Between a servo motor and a gear housing on a welding positioner, this part carries the 9 kg motor and its 12 Nm peak torque, and keeps dust out; two per machine make 120 a year. From the motor's 130 mm square flange face (z toward the housing), the motor has a 109.96 mm pilot 5 mm high and four 9 mm holes on 145 mm at 45°, and the housing's face lies at z 41, with a 69.96 mm spigot reaching back to z 37 and four M6 threads on 88 mm, on the x and y axes. Inside, a 56 mm collar turns between z 23 and 39, its M6 screw at y 19.5, z 31 must be reached from +x, and on the −x side a cable clamp needs two M5 at y ±17, z 17.

The outline repeats the motor's square, so the part is milled from 6061-T6 plate, with both pilots cut in one set-up to keep them in line. A 70 mm bore centres the housing and clears the collar by 7 mm.

The motor's recess is 110.05 mm, deliberately 0.09 mm loose: the shaft already fits the gear's bore, and a second tight fit would fight it.

The housing's M6 screws go in first, with their heads sunk 23 mm from the motor side, where the motor then covers them. The motor's M8 screws enter blind threads 18 mm deep.

A port at y 19.5 lets a key through to the collar's screw. It is tapped M16 × 1.5 for a plug against dust. The port needs height, so a boss raises the 34 mm body to 41 mm. Two blind M5 threads in the far side take the cable clamp.

The part in FreeCAD (millimetres):

```python
"""Motor adapter."""

import FreeCAD as App
import Part
from FreeCAD import Vector
from math import cos, radians, sin

LEAD_IN = 0.5                   # chamfer at bores and spigots
PITCH = {3: 0.5, 5: 0.8, 6: 1.0, 8: 1.25, 10: 1.5}
TAP_DRILL = {3: 2.5, 5: 4.2, 6: 5.0, 8: 6.8, 10: 8.5}
CLEARANCE = {3: 3.4, 5: 5.5, 6: 6.6, 8: 9.0, 10: 11.0}
COUNTERBORE = {6: 11.0, 8: 14.0, 10: 18.5}
MOTOR_SQUARE = 130
MOTOR_PILOT_D = 110
MOTOR_BOLT_CIRCLE = 145
ADAPTER_T, ADAPTER_H, ADAPTER_BOSS_D, ADAPTER_CORNER, BOSS_CHAMFER = 34, 41, 138, 10.5, 1
ADAPTER_RECESS = 6              # for the motor's pilot
MOTOR_RECESS_D = MOTOR_PILOT_D + 0.05                  # lets the motor settle on the input gear's bore
REGISTER_D = 70                 # bore for the housing's spigot
ADAPTER_SCREW_CIRCLE, ADAPTER_SEAT_Z = 88, 23          # four M6
MOTOR_THREAD = 18               # four M8
PORT_Y, PORT_Z = 19.5, 31       # in line with the collar's screw
PORT_RECESS_D = 26
PORT_RECESS = 6
PORT_THREAD_D = 16
PORT_THREAD_L = 13
PORT_D = 14.5
ADAPTER_CLAMP_THREAD = 9        # two M5 in the far face (-x), for the cable clamp
CLAMP_SCREW_PITCH = 34
UP = Vector(0, 0, 1)


def polar(radius, angle):
    return radius * cos(radians(angle)), radius * sin(radians(angle))


def on_circle(diameter, count, start=0):
    return [polar(diameter / 2, start + 360 * k / count) for k in range(count)]


def cut_corners(long, wide, cut_x, cut_y):
    """A rectangle about the origin with its four corners cut off."""
    x, y = long / 2, wide / 2
    half = [(x, cut_y - y), (x, y - cut_y), (x - cut_x, y), (cut_x - x, y)]
    return half + [(-u, -v) for u, v in half]


def blind_thread(d, depth, origin, direction):
    """A tapped blind hole: the thread, and three pitches of drilled hole under it."""
    return [bore(d, depth, origin, direction),
            bore(TAP_DRILL[d], depth + 3 * PITCH[d], origin, direction)]


def bore(d, depth, origin, direction):
    """A round hole of that depth, from its mouth into the material."""
    return Part.makeCylinder(d / 2, depth, origin, direction)


ADAPTER_CORNERS = cut_corners(MOTOR_SQUARE, MOTOR_SQUARE, ADAPTER_CORNER, ADAPTER_CORNER)
MOTOR_SCREWS = on_circle(MOTOR_BOLT_CIRCLE, 4, 45)
ADAPTER_SCREWS = on_circle(ADAPTER_SCREW_CIRCLE, 4)
PORT = Vector(MOTOR_SQUARE / 2, PORT_Y, PORT_Z)

points = [Vector(x, y, 0) for x, y in ADAPTER_CORNERS]
plate = Part.Face(Part.makePolygon(points + points[:1])).extrude(Vector(0, 0, ADAPTER_T))

boss = Part.makeCylinder(ADAPTER_BOSS_D / 2, ADAPTER_H - ADAPTER_T, Vector(0, 0, ADAPTER_T))
# chamfer round the boss
rim = [e for e in boss.Edges if e.BoundBox.ZMin > (ADAPTER_T + ADAPTER_H) / 2]
boss = boss.makeChamfer(BOSS_CHAMFER, rim)
boss = boss.common(Part.makeBox(MOTOR_SQUARE, MOTOR_SQUARE, ADAPTER_H,
                                Vector(-MOTOR_SQUARE / 2, -MOTOR_SQUARE / 2, 0)))
adapter = plate.fuse(boss).removeSplitter()

# Motor recess and register, each with its lead-in
for tool in (
    Part.makeCylinder(MOTOR_RECESS_D / 2, ADAPTER_RECESS),
    Part.makeCone(MOTOR_RECESS_D / 2 + LEAD_IN, MOTOR_RECESS_D / 2, LEAD_IN),
    Part.makeCylinder(REGISTER_D / 2, ADAPTER_H),
    Part.makeCone(REGISTER_D / 2, REGISTER_D / 2 + LEAD_IN, LEAD_IN, Vector(0, 0, ADAPTER_H - LEAD_IN)),
):
    adapter = adapter.cut(tool)

holes = []
for x, y in MOTOR_SCREWS:
    holes += blind_thread(8, MOTOR_THREAD, Vector(x, y, 0), UP)
for x, y in ADAPTER_SCREWS:
    holes.append(bore(CLEARANCE[6], ADAPTER_H, Vector(x, y, 0), UP))
    holes.append(bore(COUNTERBORE[6], ADAPTER_SEAT_Z, Vector(x, y, 0), UP))

# Port for the key that tightens the clamp collar
inward = Vector(-1, 0, 0)
holes.append(bore(PORT_RECESS_D, PORT_RECESS, PORT, inward))
holes.append(bore(PORT_THREAD_D, PORT_RECESS + PORT_THREAD_L, PORT, inward))
holes.append(bore(PORT_D, MOTOR_SQUARE / 2, PORT, inward))

# Cable clamp
for y in (-CLAMP_SCREW_PITCH / 2, CLAMP_SCREW_PITCH / 2):
    holes += blind_thread(5, ADAPTER_CLAMP_THREAD, Vector(-MOTOR_SQUARE / 2, y, ADAPTER_T / 2), Vector(1, 0, 0))

for hole in holes:
    adapter = adapter.cut(hole)

result = adapter.removeSplitter()
Part.show(result)
```
